The video board in a drone's nose makes 0.9 W and needs a way to lose it.

Datum: centre of the board in plan, top of the bosses that carry the stack z 0, tail toward +x; mm.
- Board 22 × 18 with a 0.2 insulating film under it, clamped on top of this part.
- Four bosses at (±8.8, ±6.8): two take 1.4 screws, two have 1.4 pegs.
- Air slots, 1.6 wide, in the side walls at x 1.5, 5.5 and 9.5; walls at y ±11.2.
- Lead forks at x −4.5, reaching in to y ±9.4.
- Another board starts at x 10.5, half-width 10.2, z 12.5.
- Roof above z 20.
- Lightness matters; 60,000 a year.

Heat has to travel from under the board to the moving air at the side walls, so I bend one strip into a tray with two upright wings. Soft pure aluminium conducts well and bends tightly, and 0.3 mm is enough to stand by itself. A progressive die cuts and bends it. Black anodising helps it radiate.

The base is 22 x 17.2 mm with four 1.6 mm holes, held by the board's own screws and pegs. The wings stand at y ±9.6, just over 1 mm from the walls, and rise to z 15.5. Lengthwise they run from x −2.8, behind the lead forks, to x 9, short of the next board. That puts them beside the air slots.

Wings and underside give about 11 cm². In still air at 10 W/m²K that means a rise of about 80 K for the full 0.9 W, so the part relies on moving air or short running; to be tested.

CAD program (CadQuery, mm):

```python
"""Heat spreader. A plate under the video board, with two wings that stand in the air of the nose's vents."""

import cadquery as cq

PLAY = 0.2
WIFI_LONG = 22
WIFI_SCREWS, WIFI_PEGS = [(-8.8, -6.8), (8.8, 6.8)], [(-8.8, 6.8), (8.8, -6.8)]  # from its middle
SPREADER_THICK = 0.3
SPREADER_HALF = 8.6
SPREADER_BEND = 0.5
WING_FROM, WING_TO, WING_Y, WING_HIGH, WING_CORNER = -2.8, 9, 9.6, 15.5, 1
SMALL_SCREW = 1.4


def wifi_plan(wide):
    """The outline and the four holes that video board, film and spreader share."""
    return (
        cq.Workplane("XY")
        .rect(WIFI_LONG, wide)
        .pushPoints(WIFI_SCREWS + WIFI_PEGS)
        .circle((SMALL_SCREW + PLAY) / 2)
    )


inner, outer, thick = WING_Y, WING_Y + SPREADER_THICK, SPREADER_THICK
channel = (
    cq.Workplane("XY", origin=(WING_FROM, 0, 0))
    .box(WING_TO - WING_FROM, 2 * outer, WING_HIGH, centered=(False, True, False))
    .edges("|X and <Z")
    .fillet(SPREADER_BEND + thick)
)
hollow = (
    cq.Workplane("XY", origin=(WING_FROM, 0, thick))
    .box(WING_TO - WING_FROM, 2 * inner, WING_HIGH, centered=(False, True, False))
    .edges("|X and <Z")
    .fillet(SPREADER_BEND)
)
holes = (
    cq.Workplane("XY")
    .pushPoints(WIFI_SCREWS + WIFI_PEGS)
    .circle((SMALL_SCREW + PLAY) / 2)
    .extrude(thick)
)
spreader = (
    channel.cut(hollow)
    .edges("|Y and >Z")
    .fillet(WING_CORNER)
    .union(wifi_plan(2 * SPREADER_HALF).extrude(thick))
    .cut(holes)
)

result = spreader
```
